The 3.6 kg battery of a delivery robot slides from the front into a steel tunnel and has to be kept there. This part does that, and a technician removes it with a hand tool at every battery change.

Heights are from the tunnel's floor. The pack is 112 mm wide and 80 mm high. Above its mouth the tunnel has an upright lip, 100 mm wide, flush with the pack's front face, with two M4 nuts at 96 mm height, 35 mm either side of the middle. The pack's handle and socket occupy the front up to 41 mm, and the plug needs some room above that.

If the robot hits a wall at 1.2 m/s and stops within 10 mm, the pack pushes forwards with 260 N. It's dry inside, with some damp. Yearly need: 1,000.

A flat plate across the joint between lip and pack is enough: screwed to the lip, it hangs over the pack's upper front edge. It is laser-cut from 2 mm DC01 and zinc plated, with no bend.

At 100 x 48 mm it matches the lip's width and covers the top 23 mm of the pack. Its lower edge is 57 mm up, so handle, socket and plug stay free, and the lead can be unplugged before the gate comes off.

The crash load sets the thickness. 260 N in the middle of the covered strip act 27.6 mm below the screws, which is 7.2 N m. Across the section with both 4.5 mm holes, 91 mm wide and 2 mm thick, that gives 118 MPa, below the steel's lowest yield of about 140 MPa. Corners of 4 mm radius spare the technician's hands.

CAD program (OpenSCAD, mm):

```openscad
// Battery gate, drawn flat: +Y is up, its back lies on z = 0, and the origin is its middle, 81.25 mm above the tunnel's floor.

$fn = 96;

CLEAR_4 = 4.5;  // clearance hole for M4 screws
BOX_LIP = [100, 24];
GATE = [BOX_LIP[0], 2 * BOX_LIP[1], 2];
GATE_SCREWS = [[-35, 15], [35, 15]];
GATE_RADIUS = 4;
eps = 0.01;


module rounded_rectangle(size, r) {
    offset(r = r)
        square([size[0] - 2 * r, size[1] - 2 * r], center = true);
}


// Round holes through a plate of thickness t that lies on z = 0.
module drill(points, d, t) {
    for (p = points)
        translate([p[0], p[1], -eps])
            cylinder(d = d, h = t + 2 * eps);
}


module gate() {
    difference() {
        linear_extrude(height = GATE[2])
            rounded_rectangle(GATE, GATE_RADIUS);
        drill(GATE_SCREWS, CLEAR_4, GATE[2]);
    }
}


gate();
```
